A robot charges at 40 A through two bars, one on its tail and one under it, against a dock's sprung contacts that rub along the face and may meet it anywhere within 60 mm of the middle of its length. Each bar lies on an insulating block 18 mm thick; M5 screws hold it 50 mm to either side of the middle, and an M5 stud at the middle clamps a 12 mm copper sleeve against its back, which takes the current on to the cable. Nothing may stand proud of the rubbing face, and 120 bars are needed a year.

The dock's contact may land on a screw, so all three holes are countersunk to 12.2 mm, and the heads, of 11.2 mm, lie 0.5 mm deep. That decides the section: 22 mm of width leaves 4.9 mm of copper on each side of a countersink, and 8 mm of thickness leaves about 4.6 mm under it.

The 0.5 mm is the allowance for wear. The copper wears faster than the steel heads, which in countersinks of 11.2 mm would start flush and stand proud of the face as soon as it wore. A bar that has worn by 0.5 mm must be replaced.

For the current alone far less would do: 40 A on 22 x 8 mm is 0.23 A/mm². Copper also makes the joint with the sleeve copper on copper.

The length of 144 mm covers the 60 mm of docking error on either side with 12 mm over. The bar is milled from flat stock in two set-ups, with corners of 3 mm radius.

CAD program (build123d, mm):

```python
"""Contact bar."""

from build123d import *

CLEAR = {3: 3.4, 4: 4.5, 5: 5.5, 6: 6.6, 8: 9, 10: 11}
BAR = (144, 22, 8)
BAR_SCREWS = [(-50, 0), (0, 0), (50, 0)]


def slab(plane, spots, size, height, radius=0, mode=Mode.ADD):
    """Extrudes a rectangle at each spot of a plane."""
    with BuildSketch(plane) as outline:
        with Locations(*spots):
            RectangleRounded(*size[:2], radius) if radius else Rectangle(*size[:2])
    extrude(outline.sketch, amount=height, mode=mode)


def boss(plane, spots, d, height, mode=Mode.ADD):
    """Extrudes a circle at each spot of a plane."""
    with BuildSketch(plane) as outline:
        with Locations(*spots):
            Circle(d / 2)
    extrude(outline.sketch, amount=height, mode=mode)


def drill(plane, spots, d, depth):
    boss(plane, spots, d, -depth, Mode.SUBTRACT)


def countersink(plane, spots, d, hole):
    with Locations(*[plane.location * Pos(u, v, 0) for u, v in spots]):
        Cone(hole / 2, d / 2, (d - hole) / 2, align=(Align.CENTER, Align.CENTER, Align.MAX), mode=Mode.SUBTRACT)


O = [(0, 0)]
TOP = Plane.XY.offset
SUNK = {5: 2.24 * 5}  # ISO 10642 heads
WEAR = 0.5  # the heads lie this deep, so that the copper can wear

with BuildPart() as bar:
    slab(Plane.XY, O, BAR, BAR[2], 3)
    drill(TOP(BAR[2]), BAR_SCREWS, CLEAR[5], BAR[2])
    countersink(TOP(BAR[2]), BAR_SCREWS, SUNK[5] + 2 * WEAR, CLEAR[5])

result = bar.part
```
